Cables and batteries lie close to the chains in a carrier's hull, and need a guard between that also carries a cable loom. Heights are from the axle line. The guard is fixed to the inner face of an upright steel rail, by M4 threads 300 mm apart at a height of 84 mm; the rail's top is at 95 mm, with posts up to 184 mm behind the M12 bolts named below. The rail has windows that reach up to 60 mm, and the axles' bearings, bolted to its inner face, reach up to 68.5 mm. The loom, in flat clips 76 mm wide, runs at a height of 225 mm, above the rail and outboard of that face. The nearest side chain begins 76.3 mm outboard of it and must stay open from above for adjustment. Three alike are used on each side. On two of them, a pair of M12 bolts with 24 mm washers sits on the rail's inner face at heights of 134 and 164 mm, 23 mm inside one end. Each has about 460 mm of length to cover; 600 a year.

The loom weighs little and nothing else leans on the guard, so 1 mm 5052 aluminium will do, cut by laser and bent once.

One leg lies on the rail's inner face and rises from 73 to 225 mm, which screens batteries and cables from the chain above the rail. Lower down the rail itself does so, except at its windows: the guard has to end above the bearings and leaves these open, with the batteries strapped down 62 mm inboard of the rail. At the top the sheet folds outward into a shelf that reaches 76 mm from that face. Its flat is 74 mm wide, so the loom's 76 mm clips overhang the rounded bend by about 2 mm, which their glued feet can spare. The shelf stops short of the side chain, so chain and adjusting screws can be reached without taking the guard off.

Two 4.5 mm holes, 300 mm apart and 11 mm above the lower edge, take the screws. At one end the leg has a notch 40 mm deep and 64 mm high, with 10 mm corners, which clears both M12 bolts and their washers. The third guard on each side doesn't need it, but with the notch in all of them there is only one piece to cut and stock. It is left uncoated inside the closed hull.

The model, in FreeCAD:

```python
"""Chain guard."""

import FreeCAD as App
import Part
from FreeCAD import Vector
import math

SIDES = (1, -1)
CLEAR = {3: 3.4, 4: 4.5, 5: 5.5, 6: 6.6, 8: 9, 10: 11, 12: 13.5, 14: 15.5, 16: 16.5}  # clearance holes
SKIN_R = 2
BOSS_YS = (134, 164)
GUARD_T = 1
GUARD_LOW = 73
GUARD_TOP = 225
GUARD_W = 76
GUARD_L = 456
GUARD_SCREW = (150, 84)


def bent_section(x, t, r):
    """The section of the folded sheet, in the plane at x."""
    top = GUARD_TOP - GUARD_LOW
    cy, cz = top - t - r, r  # centre of the bend

    def bend(radius):
        d = radius * math.sqrt(0.5)
        return Part.Arc(Vector(x, cy, cz - radius), Vector(x, cy + d, cz - d), Vector(x, cy + radius, cz)).toShape()

    near = [Vector(x, 0, 0), Vector(x, cy, 0)]
    far = [Vector(x, cy, -t), Vector(x, 0, -t)]
    upright = [Vector(x, top - t, cz), Vector(x, top - t, GUARD_W), Vector(x, top, GUARD_W), Vector(x, top, cz)]
    return Part.Face(Part.Wire([
        Part.makeLine(*near),
        bend(r),
        Part.makeLine(upright[0], upright[1]),
        Part.makeLine(upright[1], upright[2]),
        Part.makeLine(upright[2], upright[3]),
        bend(r + t),
        Part.makeLine(*far),
        Part.makeLine(far[1], near[0]),
    ]))


def guard(length, *windows):
    """Its leg lies on the rail's inner face, below z = 0; y points up from its lower edge, which is 73 mm above the axle line. Its top carries the loom, and leaves chains and adjusting screws open from above. windows: middle (X from the guard's middle, Y from the axle line), length and height of what it leaves free."""
    cover = bent_section(-length / 2, GUARD_T, SKIN_R).extrude(Vector(length, 0, 0))
    bottom, depth = -2 * GUARD_T, 3 * GUARD_T
    cuts = []
    for side in SIDES:
        at = Vector(side * GUARD_SCREW[0], GUARD_SCREW[1] - GUARD_LOW, bottom)
        cuts.append(Part.makeCylinder(CLEAR[4] / 2, depth, at))
    for x, y, w, h in windows:
        window = Part.makeBox(w, h, depth, Vector(x - w / 2, y - GUARD_LOW - h / 2, bottom))
        corners = [e for e in window.Edges if e.BoundBox.ZLength > depth / 2]
        cuts.append(window.makeFillet(10, corners))
    for tool in cuts:
        cover = cover.cut(tool)
    return cover


result = guard(GUARD_L, (GUARD_L / 2, sum(BOSS_YS) / 2, 80, 64))
Part.show(result)
```
